This piece joins an actuator's rod to the sliding sleeve of a water nozzle, and travels 25 mm with them. Distances are from the nozzle's axis, heights from two M5 threads in the sleeve, which are 12 mm apart on a flat 57 mm out. The flat is 30 mm wide and runs from a rounded end at -16 mm to +14 mm. A rubber bumper on the sleeve starts at +16 mm and reaches out to 72 mm. The rod, 18 mm thick with a 6.1 mm cross hole at +50 mm, runs parallel to the nozzle 96 mm out; with the sleeve drawn back, the actuator's 24 mm end cap reaches +11 mm on that same line. The rod pushes or pulls with 500 N, and 600 N at a stall. Expect spray and grit, and 100 pieces a year.

The link has to climb from the flat, past the bumper, to the rod. A 21 mm thick foot sits on the flat below the bumper. From it an 11 mm arm rises with its inner face at 76 mm, about 4 mm clear of the rubber, and its outer face at 87 mm, where it touches the rod. A sloped underside passes over the actuator's cap.

Where foot meets arm, the slope and the inner corner leave a neck of about 4.4 mm. This is the weakest section: 600 N × 19 mm over 26 × 4.4² / 6 gives 136 MPa, about half the yield of 6061-T6. Rounded inside corners keep it from cracking.

The M5 screws sink into 10 mm counterbores below the arm, where a key reaches them straight from outside until the actuator is fitted. An M6 thread through the arm takes the rod's screw. The stepped shape is milled from a block and painted.

The part in CadQuery (millimetres):

```python
"""Sleeve link. x runs out from the nozzle's axis; the sleeve's two M5 threads, from which the brief counts heights, lie at z = 324."""

import cadquery as cq

CLEAR = {3: 3.4, 4: 4.5, 5: 5.5, 6: 6.6, 8: 9.0, 10: 11.0, 12: 13.0, 16: 18.0}
ACTUATOR_X = 96
ROD_EYE_Z = 374
SLEEVE_FLAT = 57
LINK_SCREWS = [(-6, 324), (6, 324)]

LINK_X, LINK_HALF = ACTUATOR_X - 9, 13
LINK_LINE = [(SLEEVE_FLAT, 315), (LINK_X - 9, 315), (LINK_X - 9, 334), (LINK_X, 343), (LINK_X, ROD_EYE_Z + 10), (LINK_X - 11, ROD_EYE_Z + 10), (LINK_X - 11, 336), (SLEEVE_FLAT, 336)]

part = (
    cq.Workplane("XZ")
    .polyline(LINK_LINE)
    .close()
    .extrude(LINK_HALF, both=True)
    .edges(cq.selectors.NearestToPointSelector((LINK_X - 9, 0, 334)))
    .fillet(4)
    .edges(cq.selectors.NearestToPointSelector((LINK_X - 11, 0, 336)))
    .fillet(3.5)
)
part = (
    part.copyWorkplane(cq.Workplane("YZ", origin=(LINK_X - 9, 0, 0)))
    .pushPoints(LINK_SCREWS)
    .cboreHole(CLEAR[5], 10, 6)
)
part = (
    part.copyWorkplane(cq.Workplane("YZ", origin=(LINK_X, 0, 0)))
    .pushPoints([(0, ROD_EYE_Z)])
    .hole(6, 11)
)

result = part
```
